Two of these carry a loose glass plate, 182 x 388 x 4 mm, with its underside 16 mm above the steel floor of a microwave oven that is 392.5 mm deep inside. They run front to back, centred 20 and 168 mm from the left wall, and spilt broth must get past them from either side to a drain 60 mm from that wall and 33 mm behind the front. Bowl and plate weigh under 2 kg, but someone cleaning may lean on the glass with 100 N; it is hot, wet and salty there, and 400 are needed a year.

Broth and steam ask for stainless steel, and a single fold gives both height and a seat: an angle of 1 mm sheet, 16 mm high, with a 12 mm flange on top for the glass. The upright edge is welded to the oven's floor, and the part is passivated afterwards. An open angle also leaves no closed hollow where broth would collect.

Each bearer is 372.5 mm long and stops 10 mm short of the oven's front and back. Broth from outside the pair so runs round the ends to the drain, which lies between the two.

If all 100 N rested on the free edge of one flange, 11 mm from the upright, and spread along it, the fold would see 1,100 N mm on 372 x 1 mm, or 18 MPa.

The length keeps the loose plate from tipping over the ends. It can stand out 10 mm beyond them, where 100 N on its edge turns it with 1,000 N mm, while its own 0.7 kg, centred 184 mm behind the ends, holds it with about 1,270. Bearers that stop 45 mm short would let it tip, with 4,500 N mm against 1,030.

Sideways the plate still tips. The two flanges span 160 mm, so the plate stands out at least 11 mm at one long side, and there it is 1,100 N mm against 550. Longer bearers don't help there, and a bonded plate would no longer be loose. On the centres given, the flanges would have to be 32 mm wide, which leaves broth a slot of only 4 mm at the left wall. The better cure is to centre the bearers 14 and 178 mm from that wall, with stops in the oven that keep the plate's left edge 5 to 7 mm from it. The plate then stands out 5 mm at most, with 500 N mm against about 590. But the brief sets the centres, so this choice is the lead engineer's; until it is made, the plate doesn't bear 100 N on its long sides.

CAD program (build123d, mm):

```python
"""Floor bearer.

x is measured from the middle of its flange, y and z from the machine's front and the ground: the oven's
front is at y = 491.5 inside, and its floor at z = 938.
"""

import math
from build123d import *

WAY = {"+x": (1, 0, 0), "-x": (-1, 0, 0), "+y": (0, 1, 0), "-y": (0, -1, 0), "+z": (0, 0, 1), "-z": (0, 0, -1)}


def about(middle, size):
    return (middle - size / 2, middle + size / 2)


def onward(start, size):
    return (min(start, start + size), max(start, start + size))


def inset(span, by):
    return (span[0] + by, span[1] - by)


def middle(span):
    return (span[0] + span[1]) / 2


def length(span):
    return span[1] - span[0]


DECK = 958  # the level on which the bowl travels
HATCH_T = 1.5
OVEN_Y = 490
CAVITY_Y = (OVEN_Y + HATCH_T, 884)
CAVITY_Z = (DECK - 20, DECK + 200)
CAVITY_T = 1
GLASS_FLOOR = ((1066, 1248), (493, 881), onward(DECK, -4))
BEARER_W = 12


def folded(t, *walls, r=None):
    """Sheet of thickness t with square bends of inside radius r, or t if none is given.

    A wall is (x, y, z): two spans, and one number, where its thickness begins. Each wall is bent from the first
    earlier one whose edge it shares; where that one runs on past the bend, the corner gets its relief.
    A wall that shares no edge only widens one in its own plane.
    """
    outer = (r or t) + t
    thin = [next(k for k in range(3) if not isinstance(wall[k], tuple)) for wall in walls]
    slabs = [[onward(v, t) if k == n else v for k, v in enumerate(wall)] for wall, n in zip(walls, thin)]
    solid = lambda s: Solid.make_box(*map(length, s), Plane([v[0] for v in s]))
    flats, bends = [solid(s) for s in slabs], []
    for j in range(1, len(walls)):
        shared = lambda i: [(max(p[0], q[0]), min(p[1], q[1])) for p, q in zip(slabs[i], slabs[j])]
        i = next((i for i in range(j) if thin[i] != thin[j] and all(length(s) > t - 1e-6 for s in shared(i))), None)
        if i is None:
            continue
        corner, a, b = shared(i), thin[i], thin[j]
        c = 3 - a - b
        way = {a: math.copysign(1, middle(slabs[j][a]) - middle(corner[a])), b: math.copysign(1, middle(slabs[i][b]) - middle(corner[b]))}
        edge = {k: corner[k][way[k] < 0] for k in (a, b)}
        zone = lambda run, deep: solid([run if k == c else onward(edge[k], way[k] * deep) for k in range(3)])
        for n in (i, j):
            flats[n] = flats[n].cut(zone(corner[c], outer))
            for end, out in ((0, -1), (1, 1)):
                left = out * (slabs[n][c][end] - corner[c][end])
                if left > 1e-6:
                    wide, deep = (left, outer) if left < 2 * outer + 2 else (max(t, 1) + 0.5, outer + t / 2)
                    flats[n] = flats[n].cut(zone(onward(corner[c][end], out * wide), deep))
        axis = Plane([corner[c][0] if k == c else edge[k] + way[k] * outer for k in range(3)], z_dir=WAY["+" + "xyz"[c]])
        tube = Solid.make_cylinder(outer, length(corner[c]), axis).cut(Solid.make_cylinder(r or t, length(corner[c]), axis))
        bends += tube.intersect(zone(corner[c], outer)).solids()
    add([s for flat in flats for s in flat.solids()] + bends)


def pan(t, x, y, z, floor, *sides, r=None):
    """An open box of that outside size: the floor ("-z" is the low face in z) and the sides bent up from it."""
    size, outer = dict(x=x, y=y, z=z), (r or t) + t
    level = lambda face: size[face[1]][0] if face[0] == "-" else size[face[1]][1] - t
    run = lambda k: (size[k][0] + outer * ("-" + k in sides), size[k][1] - outer * ("+" + k in sides))
    folded(t, tuple(level(floor) if k == floor[1] else size[k] for k in "xyz"),
           *[tuple(level(side) if k == side[1] else size[k] if k == floor[1] else run(k) for k in "xyz") for side in sides], r=r)


with BuildPart() as p:
    pan(CAVITY_T, about(0, BEARER_W), inset(CAVITY_Y, 10), (CAVITY_Z[0], GLASS_FLOOR[2][0]), "+z", "-x")  # so long that the loose glass can't tip over the ends

result = p.part
```
